A robot arm stands on a square steel column, and this piece closes the column's top and receives the arm. Take the column's axis and the arm's seating plane as datum.

1. Below: a square tube, 200 mm outside, 8 mm wall, joined permanently.
2. Above: an aluminium plate 244 mm square. Four M16 screws on a 130 mm circle, at 45° to the sides, reach 19 mm below the seating plane. Two 12 mm dowels stand 60 mm either side of the axis.
3. A cable plug of 46 mm diameter must drop through the middle.
4. The arm applies 1,520 N m of tilt and 1,500 N m of torque about the axis.
5. A sheet cover surrounds it with a 225 mm square opening.
6. The seat must stay flat and bare; the rest is exposed to indoor air. 150 a year.

Welding and paint would both spoil the arm's seat, so the shape keeps them away from it. The head is S235, 220 mm square and 24 mm thick. Its 10 mm overhang round the tube gives a fillet weld somewhere to lie.

The arm touches only a raised land, 150 mm square and 1 mm high. Its edge is 25 mm inside the tube's outer face, away from the seam, and it is easily masked for coating.

The outline is cut by plasma from 25 mm plate. Facing, tapping and reaming follow while the plate is loose, since it is far easier to clamp than a welded column.

The four M16 threads go right through. Tilt across a diagonal pulls the worst screw with 1,520 ÷ 0.13 = 11.7 kN, which is little for M16. Without any help from friction, the dowels take 1,500 ÷ 0.12 = 12.5 kN each, or 110 MPa in shear. A 60 mm bore passes the plug with 7 mm all round.

CAD program (build123d, mm):

```python
"""Column head; z = 0 on its underside, so the arm's seating plane is z = 24."""

import math
from build123d import *

class Sizes:
    """A list of named sizes."""

    def __init__(self, **sizes):
        self.__dict__.update(sizes)


PLUG_WAY = 60                                # the arm's plug drops through this bore in the plate and the column's head
PLATE_PCD = 130
PLATE_DOWEL = Sizes(d=12, l=35, r=60, depth=14, slot=16)      # two, pressed into round holes in this head, take the arm's torque; the plate above has a hole for one and a slot for the other
COLUMN_HEAD_W = 220
COLUMN_HEAD_T = 24
COLUMN_LAND = Sizes(w=150, r=15, h=1)


def sin(degrees):
    return math.sin(math.radians(degrees))


def cos(degrees):
    return math.cos(math.radians(degrees))


def polar(r, angle, z=0):
    return Vector(r * cos(angle), r * sin(angle), z)


def circle_of(pcd, count, start=0):
    """The places of a bolt circle."""
    return [polar(pcd / 2, start + k * 360 / count) for k in range(count)]


UP = (Align.CENTER, Align.CENTER, Align.MIN)


def holes(places, d, z0, z1, frame=Location(), mode=Mode.SUBTRACT):
    """Holes along z in the piece that is being built."""
    with Locations(*[frame * Pos(Vector(p).X, Vector(p).Y, min(z0, z1)) for p in places]):
        Cylinder(d / 2, abs(z1 - z0), align=UP, mode=mode)


def plate_bolts():
    return circle_of(PLATE_PCD, 4, 45)


def plate_dowels():
    return circle_of(2 * PLATE_DOWEL.r, 2)


def column_head_blank(thickness):
    with BuildPart() as plate:
        with BuildSketch():
            RectangleRounded(COLUMN_HEAD_W, COLUMN_HEAD_W, 24)
            Circle(PLUG_WAY / 2, mode=Mode.SUBTRACT)
        extrude(amount=thickness)
    return plate.part


land = COLUMN_LAND
with BuildPart() as plate:
    add(column_head_blank(COLUMN_HEAD_T - land.h))
    with BuildSketch(Plane.XY.offset(COLUMN_HEAD_T - land.h)):
        RectangleRounded(land.w, land.w, land.r)
        Circle(PLUG_WAY / 2, mode=Mode.SUBTRACT)
    extrude(amount=land.h)
    holes(plate_bolts(), 16, 0, COLUMN_HEAD_T)
    holes(plate_dowels(), PLATE_DOWEL.d, 0, COLUMN_HEAD_T)

result = plate.part
```
